Each flank of a robot's forearm is closed by a cast lid, and the joint must keep out coolant and 1 m of water. In mm along (x) and across (z) the forearm, rim and lid share a land 3.5 wide, whose outer edge lies 1 inside the tangent outline of (83, ±43, R5), arcs of R800 about (190, ±752), and (320, 0, R38.5). M3 screws at (352.5, 0), (85.5, ±42), (195, ±42), (258, ±39), (298, ±35) and (336, ±28.5) pass through steel rings 4.5 across, which set a gap of 1 mm. Round each screw, rim and lid have a boss 8.4 across, level with the land. Belts run inside the land. The seal for this joint is needed 8,000 times a year, two to an arm.

Only 3.5 mm of land is there to seal on, so the band follows it exactly: 1 inside the outline and 3.5 wide. A wider band would hang in toward the belts and seal no better.

The screws lie just inside that band. Round each, an eye of 10.9 across carries the foam past the ring, with a 4.5 hole for the ring itself. At least 2.4 mm of foam stays outside every hole. Water can still creep under a screw's head and down its hole; there the eye's inner side keeps it out of the arm, with 1.9 mm of foam on the boss beyond the ring.

Screws are up to 110 mm apart along the straight part. Closed-cell nitrile foam, 1.5 thick and squeezed to 1.0 by the rings, needs little force between them and stands coolant.

The outline is symmetrical about the forearm's axis, so the same piece serves both flanks, and one steel-rule die makes all 8,000. So slim a band stretches in the hand; it is stuck to the lid before the lid goes on.

CAD program (build123d, mm):

```python
"""Forearm gasket. The brief's z, across the forearm, is y here; the foam's underside lies on z = 0."""

from math import acos, atan2, cos, hypot, pi, sin
from build123d import *

SIDES = (1, -1)
FOREARM = 320
GASKET_FREE = 1.5
GASKET_RING = {3: (3.2, 4.5), 4: (4.2, 6)}  # each cover screw clamps through a steel ring in the gasket, which sets the squeeze
FORE_REAR = 79
FORE_TIP_R = 38.5
FORE_SIDE = [(FORE_REAR + 4, -43, 5), (190, 752, 800), (FOREARM, 0, FORE_TIP_R), (190, -752, 800), (FORE_REAR + 4, 43, 5)]
FORE_COVER_SCREWS = [(352.5, 0), *[(x, s * z) for x, z in ((85.5, 42), (195, 42), (258, 39), (298, 35), (336, 28.5)) for s in SIDES]]


def corners(circles, inset=0.0, least=1.0):
    """Start, middle and end of each arc of an outline that is drawn inset further in."""
    normals = []
    for (u0, v0, r0), (u1, v1, r1) in zip(circles, circles[1:] + circles[:1]):
        normals.append(atan2(v1 - v0, u1 - u0) - acos((r0 - r1) / hypot(u1 - u0, v1 - v0)))
    arcs = []
    for (u, v, r), a, b in zip(circles, normals[-1:] + normals, normals):
        sweep_angle = (b - a) % (2 * pi) if r > 0 else -((a - b) % (2 * pi))
        radius = max(r - inset, min(least, r)) if r > 0 else min(r - inset, max(-least, r))
        middle = a + sweep_angle / 2
        shift = (r - inset - radius) / cos(sweep_angle / 2) if radius != r - inset else 0
        u, v = u + shift * cos(middle), v + shift * sin(middle)
        arcs.append([(u + radius * cos(t), v + radius * sin(t)) for t in (a, middle, a + sweep_angle)])
    return arcs


def outline(circles, plane=Plane.XY, inset=0.0, least=1.0):
    if len(circles) == 1:
        u, v, r = circles[0]
        return plane * Wire.make_circle(r - inset, Plane((u, v, 0)))
    arcs, edges = corners(circles, inset, least), []
    for arc, following in zip(arcs, arcs[1:] + arcs[:1]):
        edges += [Edge.make_three_point_arc(*arc), Edge.make_line(arc[2], following[0])]
    return plane * Wire(edges)


circles = FORE_SIDE
screws = FORE_COVER_SCREWS
size = 3
window = None
inset = 1
width = 3.5
free = GASKET_FREE

with BuildPart() as sheet:
    with BuildSketch():
        add(Face(outline(circles, inset=inset, least=4)))
        with BuildSketch(mode=Mode.SUBTRACT):
            add(Face(outline(window) if window else outline(circles, inset=inset + width, least=3)))
            with Locations(*screws):
                Circle(GASKET_RING[size][1] / 2 + 3.2, mode=Mode.SUBTRACT)
        with Locations(*screws):
            Circle(GASKET_RING[size][1] / 2, mode=Mode.SUBTRACT)
    extrude(amount=free)

result = sheet.part
```
